A pull link makes the two shells of a sorting grapple close together: its pins are 687.4 apart and it carries 490 kN in a normal grip, 890 kN when one blade is caught. It runs between levers whose inner faces are 124 apart, on two bushes per pin, each 85 outside with a 12 thick flange outside the link, and each greased 25.5 from the middle. Three 65 pins come close: two circle the first link pin at 97.4 and 102.6 between centres, on opposite sides of the link and each from 58 to 124° off the line to the second pin, and the third gets as near as 71 off the link's line, 83 from the second pin. The yearly need is 150.

With 490 kN at every grab and 890 now and then, I don't want a weld between eye and shank. The whole link is flame cut from one wear plate, 100 thick.

The nearer circling pin limits the eye: 97.4 less 32.4 leaves 65, so a radius of 62 clears it by 3. With bores of 85 the eye's sides carry 890,000/(37 × 97) = 248 MPa on average. The shank is 45 high, at 198 MPa, and runs into the eyes with a radius of 200; it passes the third pin with about 6 to spare.

Both faces of each eye are cut 1.5 deep to seat the bush flanges, which leaves 1.5 of play to each lever. The eyes are flattened to 122 across for clamping in vises. Four M10 × 1 grease holes enter 35° off the line of pull, where the eye bends least.

CAD program (OpenSCAD, mm):

```openscad
// Link web. The link: shank and eyes are one plate, without a weld. It pulls up to 490 kN in a full grip, and 890 if only the right blade bites. The first pin's axis is at the origin and z runs from one face, so the link's middle is at z = 50.

$fn = 96;
eps = 0.01;

OPENING = 1800;
HINGE_X = 340;
HINGE_Z = 675;
LEAD_IN = 1;
GREASE_D = 10;
GREASE_DRILL = 9;
GREASE_THREAD = 9;
HUB = [0, 0];
BLADE_TILT = 14;
BLADE_LAND = 6;
LINK_PIN_D = 75;
BUSH_WALL = 5;
SHORT_LEVER = 109;
SHORT_ANGLE = -54;
LINK_ANGLE = 137;
LINK_H = 45;
LINK_T = 100;
LINK_BLEND = 200;
LINK_SPOT_D = 128;
LINK_SPOT = 1.5;
LINK_GREASE = 35;
LINK_R = 62;       // the eyes' radius, as large as the nearer circling pin lets it be
LINK_FLATS = 122;  // across their flats, for the vises
LINK_BUSH_L = 58;
LINK_FLANGE_T = 12;

function polar(radius, angle) = radius * [cos(angle), sin(angle)];

function heading(way) = atan2(way.y, way.x);

// How far from its hinge the link's upper pin lies at that angle, if both shells are to swing alike.
function timing_arm(lever, lever_angle, angle, swing) =
    let (
        turns = [0, swing],
        spans = [for (turn = turns) [2 * HINGE_X, 0] + polar(lever, lever_angle - turn)],
        reach = [for (i = [0, 1]) spans[i] * polar(1, 180 - angle + turns[i])]
    )
    (spans[0] * spans[0] - spans[1] * spans[1]) / (2 * (reach[0] - reach[1]));

TIP = [OPENING / 2 - HINGE_X, -HINGE_Z - polar(BLADE_LAND, -BLADE_TILT).y];
SWING = heading(TIP) + acos(-HINGE_X / norm(TIP));  // until the blades meet
LINK_SEAT_Y = LINK_T / 2 - LINK_SPOT;
LINK_GROOVE = (LINK_BUSH_L - LINK_FLANGE_T) / 2;
LINK_BUSH_Y = LINK_SEAT_Y + LINK_FLANGE_T - LINK_BUSH_L;
LINK_BUSH_D = LINK_PIN_D + 2 * BUSH_WALL;
LOWER_EYE = polar(SHORT_LEVER, SHORT_ANGLE);
UPPER_EYE = polar(timing_arm(SHORT_LEVER, SHORT_ANGLE, LINK_ANGLE, SWING), LINK_ANGLE);
UPPER_PIN = [-HINGE_X - UPPER_EYE.x, UPPER_EYE.y];
LOWER_PIN = [HINGE_X, 0] + LOWER_EYE;
LINK_L = norm(LOWER_PIN - UPPER_PIN);
LINK_EYES = [[HUB, 180 + LINK_GREASE], [[LINK_L, 0], LINK_GREASE]];  // with the angle of their nipples, where the eye bends least

// The room of a grease hole from z = 0 downward.
module grease_hole(wall) {
    depth = wall + GREASE_DRILL / 2;
    translate([0, 0, -GREASE_THREAD])
        cylinder(d = GREASE_D, h = GREASE_THREAD + eps);
    translate([0, 0, -depth])
        cylinder(d = GREASE_DRILL, h = depth);
}

module link_outline() {
    $fn = 360;
    intersection() {
        offset(r = -LINK_BLEND) offset(delta = LINK_BLEND) {
            translate([0, -LINK_H / 2])
                square([LINK_L, LINK_H]);
            for (eye = LINK_EYES)
                translate(eye[0])
                    circle(LINK_R);
        }
        square([4 * LINK_L, LINK_FLATS], center = true);
    }
}

// The bore of an eye, with its lead-ins and the spot faces on both sides.
module room() {
    top = LINK_T - LINK_SPOT;
    seat = [
        [LINK_SPOT_D / 2, LINK_T + eps],
        [LINK_SPOT_D / 2, top],
        [LINK_BUSH_D / 2 + LEAD_IN, top],
        [LINK_BUSH_D / 2, top - LEAD_IN]
    ];
    rotate_extrude($fn = 180)
        polygon(concat(
            [[0, LINK_T + eps]],
            seat,
            [for (i = [3:-1:0]) [seat[i].x, LINK_T - seat[i].y]],
            [[0, -eps]]
        ));
}

difference() {
    linear_extrude(LINK_T)
        link_outline();
    for (eye = LINK_EYES)
        translate(eye[0]) {
            room();
            for (side = [-1, 1])
                rotate([0, 0, eye[1]])
                    translate([LINK_R, 0, LINK_T / 2 + side * (LINK_BUSH_Y + LINK_GROOVE)])
                        rotate([0, 90, 0])
                            grease_hole(LINK_R - LINK_BUSH_D / 2);
        }
}
```
